A stepper motor turns a diffraction grating to choose the reader's wavelength: 15.1° gives 340 nm and 40.6° gives 850 nm. I need the part that joins grating to shaft, 1,500 a year.

Measure from the motor's upright axis and the deck's top. The shaft is 5 mm thick, has a flat, and ends 17.6 mm up. The grating is a glass block 25 mm wide, 20 mm high and 6 mm thick, with its middle 28 mm up. Its ruled face must stay in the middle of the beam at every angle.

At 0° the ruled face looks straight at a mirror. Directly behind it, 11 mm up, is a home sensor whose nose is 15.5 mm from the axis. It must then see a 6 x 3 mm magnet, 4.5 mm from the nose. Light passes on both sides, so nothing that turns may reach more than 15 mm from the axis. Stray reflections count as errors.

The ruled face goes exactly on the motor's axis. If it stood 6 mm in front, it would wander 6 x (sin 40.6° - sin 15.1°) = 2.3 mm sideways over the range.

So the grating stands above the shaft, not beside it. A ledge 18 mm up carries it, just clear of the shaft's end, and puts its middle at 28 mm. A back plate 5 mm thick rises 14 mm behind the glass, which is bonded to it.

Under the ledge the block is 19 x 20 mm, with a reamed 5.02 mm bore. An M3 set screw enters from the front, 11 mm up, through 5.5 mm of metal. The magnet's seat is at the same height in the back, 11 mm from the axis, which gives the 4.5 mm gap. With its corners rounded to 2 mm, the block sweeps a radius of 14 mm.

It is milled from 6061-T6, outline and bore first and then the grating's seat, and anodised black against reflections.

CAD program (CadQuery, mm):

```python
"""Grating holder."""

import cadquery as cq

SHAFT_BORE = 5.02
BEAM_Z = 28
GRATING = (6, 25, 20)
MAGNET = (6, 3)
HUB_Z, GRUB_Z = 4, 11  # heights of the block's underside, and of the set screw and magnet


def drilled(x, z, d, depth):
    """A blind hole along +x that ends in the drill's point."""
    return (
        cq.Workplane("XY", origin=(x, 0, z))
        .polyline([(0, 0), (0, d / 2), (depth, d / 2), (depth + 0.3 * d, 0)])
        .close()
        .revolve(360, (0, 0), (1, 0))
    )


ledge = BEAM_Z - GRATING[2] / 2
back = -GRATING[0] - 5

holder = (
    cq.Workplane("XY", origin=(0, 0, HUB_Z))
    .center((back + 8) / 2, 0)
    .rect(8 - back, 20)
    .extrude(ledge + 14 - HUB_Z)
    .edges("|Z")
    .fillet(2)
)
shaft = cq.Workplane("XY", origin=(0, 0, HUB_Z)).circle(SHAFT_BORE / 2).extrude(ledge + 14 - HUB_Z)
seat = cq.Workplane("XY", origin=(-GRATING[0], 0, ledge)).box(
    8 + GRATING[0], 20, 14, centered=(False, True, False)
)
grub = cq.Workplane("YZ", origin=(8, 0, GRUB_Z)).circle(3 / 2).extrude(-8)  # set screw

holder = (
    holder.cut(shaft)
    .cut(seat)
    .cut(grub)
    .cut(drilled(back, GRUB_Z, MAGNET[0] + 0.1, MAGNET[1]))
)

result = holder
```
